A small robot car's steering axle is bolted to the car's flat deck by this piece, which also locates the lower ends of the two kingpins. Datum: the piece's centre, x across the car, y along it.

Requirements:
- Lie flat on the deck, held by four M3 bolts at x = ±15, y = ±6.5. Their nuts, 5.5 mm across flats, sit on the upper face.
- Take two M2 screws, with heads 4 mm across and 1.6 mm high, from below at x = ±14, y = 0, into 3.2 mm posts that carry the rest of the axle.
- Guide 4.2 mm kingpin journals at x = ±44, which turn ±45°. Screw heads on them, 4.9 mm across and 2.2 mm high, sit 2.4 mm below the upper face and must stay clear.
- Keep clear of tyres whose inner faces are 11 mm outboard of the kingpin axes and swing with them.
- Carry 3 N from the deck to the posts, and up to 2.7 N sideways at a journal.
- Dry indoor use; 3,000 a year.

Every neighbour meets this piece on a flat face or in a round hole, so it is laser-cut acrylic and needs no tool. A thickness of 2 mm leaves the kingpin screws' heads 0.4 mm of air.

On a plain deck the piece can't lie flat: the M2 screws' heads stand 1.6 mm below its lower face, and the kingpin screws' heads reach 0.4 + 2.2 = 2.6 mm below it. The latter lie wholly below the sheet, so they can't be sunk into it. The deck's designer is therefore asked for through holes at y = 0: 6 mm at x = ±14 and, unless the deck ends short of x = ±40.5, 7 mm at x = ±44. They clear the heads by 1 mm all round, and the 6 mm holes leave 2 mm of deck to 3.2 mm holes for the M3 bolts.

The M3 nuts set the width. Their corners reach 6.5 + 3.2 = 9.7 mm from the centre line, and a plate 22 mm wide holds them with 1.3 mm to spare. The bolt holes are 3.2 mm, with 2.9 mm of sheet to the edge and 3.9 mm to the nearest post hole.

The journals run in 4.4 mm holes. On a 4.2 × 2 mm bearing area, 2.7 N is only 0.3 MPa, so no bush is needed. Beyond x = 33 the plate narrows to 9 mm at its ends, 49.5 mm out. The tyres then pass the end corners by about 4 mm, and 3.3 mm of sheet remains outside each hole. The corners are rounded to 2 mm.

The part in CadQuery (millimetres):

```python
"""Chassis plate."""

import cadquery as cq

KINGPIN_X = 44
SHEET = 2
PLATE_END_X, PLATE_END_W = 49.5, 9
PLATE_KNEE_X, PLATE_W = 33, 22
PLATE_CORNER_R = 2
EAR_X = 14  # the posts' two screws, 28 apart
M2_CLEAR = 2.2
M3_CLEAR = 3.2
PIVOT_PLAY = 0.2  # of the kingpin journals in their cut holes
MOUNT_X, MOUNT_Y = 30, 13
SPIGOT_D = 4.2
SIDES = (-1, 1)

quarter = [(PLATE_END_X, PLATE_END_W / 2), (PLATE_KNEE_X, PLATE_W / 2)]
upper = quarter + [(-x, y) for x, y in reversed(quarter)]

plate = (
    cq.Workplane("XY")
    .polyline(upper + [(-x, -y) for x, y in upper])
    .close()
    .extrude(SHEET)
    .edges("|Z")
    .fillet(PLATE_CORNER_R)
    .faces(">Z")
    .workplane()
    .pushPoints([(side * KINGPIN_X, 0) for side in SIDES])
    .hole(SPIGOT_D + PIVOT_PLAY)
    .pushPoints([(side * EAR_X, 0) for side in SIDES])
    .hole(M2_CLEAR)
    .rarray(MOUNT_X, MOUNT_Y, 2, 2)
    .hole(M3_CLEAR)
)

result = plate
```
